A bilge blower on a small boat pushes its air out through louvres in an upright wall. Design the non-return flap that covers one set: air lifts it, and a wave from outside shuts it.

The flap lies in a pocket 92 mm wide and 86 mm high, whose floor leans back 7° so that it faces slightly upward. Measured up from the pocket's lower edge, four slots of 76 × 10 mm are centred at 13, 29, 45 and 61 mm. Two M4 screws stand at 79 mm, 26 mm each side of the middle. They hold a strip 12 mm wide, 0.8 mm off the pocket's floor, which clamps the flap's top.

Expect sun, salt spray and about 1 m of water in a wave. We build 100 a year.

A flap that bends needs no hinge, so this is one piece of EPDM sheet, which stands sun and salt. It is cut flat by laser, without a tool.

At 1 mm thick it weighs about 9 g. On a seat leaning 7° its weight holds it shut with only a few pascals over the slots, so the blower lifts it easily. A 1 m wave presses 10 kPa on it; across a 10 mm slot that bends the rubber to 0.01 × 10² / (2 × 1²) = 0.5 MPa.

The size is 90 × 84 mm, which leaves 1 mm to the pocket all round and laps the slots by 7 mm at the sides and below. The corners are rounded to 3 mm. The strip squeezes the top from 1 to 0.8 mm, and two 4.5 mm holes pass the screws.

The part in CadQuery (millimetres):

```python
"""Louvre flap. Its weight lays it on its leaning seat. The blower lifts it, and a wave presses it shut."""

import cadquery as cq

SIDES = (-1, 1)  # left and right of the middle, seen from outside

FLAP_SIZE = (90, 84)
FLAP_T = 1
STRIP_WIDTH = 12
FLAP_HOLES = [(side * 26, FLAP_SIZE[1] + 1 - STRIP_WIDTH / 2) for side in SIDES]

flap = (
    cq.Workplane("XY")
    .center(0, FLAP_SIZE[1] / 2 + 1)
    .rect(*FLAP_SIZE)
    .extrude(FLAP_T)
    .edges("|Z")
    .fillet(3)
    .cut(cq.Workplane("XY").pushPoints(FLAP_HOLES).circle(4.5 / 2).extrude(FLAP_T))
)

result = flap
```
